Two of these a year guide the sliding feet of a small scissor lift and carry its fixed pivots, one on each side. Measure from the fixed pivot's axis: the base plate's top is 10 mm below and may be recessed by 1 mm. A 7.7 mm round runner travels level with the pivot, from 51 to 90 mm away, and must be stopped before 95 mm. A 5 mm pivot pin turns at the origin. Arms swing past on both sides, 5.6 mm apart, and when folded they leave 6.5 mm of height above the pivot line. With a hand on the lift, the runner presses down with up to 23 N and the pivot pin pushes away from the runner with 35 N. The runner can also be lifted by an off-centre load. It all runs dry.

Because the runner may press either way, the track is a closed slot. I print the rail in PLA lying on its side: the slot's walls then stand upright and need no support, which they would if it were printed standing.

The slot is 8 mm wide, 0.3 more than the runner. Its outer end is centred 93 mm from the pivot, so the runner stops at 93.15 mm. Its inner end is centred at 12.5 mm. A 2 mm strip closes it above, which brings the top to 6 mm over the pivot line, under the folded arms. Below the slot the rail is solid down to its sole, so the downward load goes straight into the plate.

At 5 mm thick it leaves 0.3 mm to each arm. The pivot's lug is 10 mm wide and shares the 104 mm sole, which goes 1 mm into the plate and is glued there. A web 3 mm high joins lug and track, and helps to hold the lug down when the pivot pushes. The pivot hole is drilled to 5.2 mm, and the slot's rims have 0.3 mm chamfers.

The model, in CadQuery:

```python
"""Rail, lying on its side as printed. The fixed pivot's axis is z; +y is up in the lift, and the slot runs toward -x."""

import cadquery as cq

PLAY = 0.3  # chamfer of the slot's rims, as wide as the gap to each arm
LEAD_IN = 0.4  # chamfer of the pivot hole
PIN_HOLE = 5.2  # drilled; with the slots' play, the raised platform stays within a degree of level
POCKET = 1  # depth of the rail's seat in the base plate; the two are printed apart because the long slot can't be bridged
RAIL_STAND = 10
RAIL_T, RAIL_R = 5, 6
SLOT_W = 8
SLOT_OUT, SLOT_IN = 93, 12.5  # from the fixed pivot to the centres of the slot's ends; the outer end stops the arms at 14 degrees
LUG_R = 5
RAIL_FOOT = 2  # the web that joins rail and lug


def lead_in(part, d, size=LEAD_IN):
    """Chamfers all rims of that diameter that lie in a level face."""
    rims = part.faces("|Z").edges("%CIRCLE").filter(lambda e: e.IsClosed() and abs(e.radius() - d / 2) < 0.01)
    return rims.chamfer(size)


foot = RAIL_STAND + POCKET

middle, length = -(SLOT_OUT + SLOT_IN) / 2, SLOT_OUT - SLOT_IN

lug = (
    cq.Workplane("XY")
    .circle(LUG_R)
    .extrude(RAIL_T)
    .moveTo(0, -foot / 2)
    .rect(2 * LUG_R, foot)
    .extrude(RAIL_T)
)
web = (
    cq.Workplane("XY")
    .moveTo(-SLOT_IN, -foot)
    .rect(SLOT_IN, POCKET + RAIL_FOOT, centered=False)
    .extrude(RAIL_T)
)
track = (
    cq.Workplane("XY")
    .moveTo(middle, 0)
    .slot2D(length + 2 * RAIL_R, 2 * RAIL_R)
    .extrude(RAIL_T)
    .moveTo(middle, -foot / 2)
    .rect(length + 2 * RAIL_R, foot)
    .extrude(RAIL_T)
    .moveTo(middle, 0)
    .slot2D(length + SLOT_W, SLOT_W)
    .cutThruAll()
    .union(web)
    .union(lug)
    .moveTo(0, 0)
    .circle(PIN_HOLE / 2)
    .cutThruAll()
)
track = lead_in(track, PIN_HOLE)

reach = SLOT_W / 2 + 1  # between the slot's rim and the rail's outline
slot_rims = cq.selectors.BoxSelector(
    (-SLOT_OUT - reach, -reach, -1), (-SLOT_IN + reach, reach, RAIL_T + 1), boundingbox=True
)
result = track.faces("|Z").edges(slot_rims).chamfer(PLAY)
```
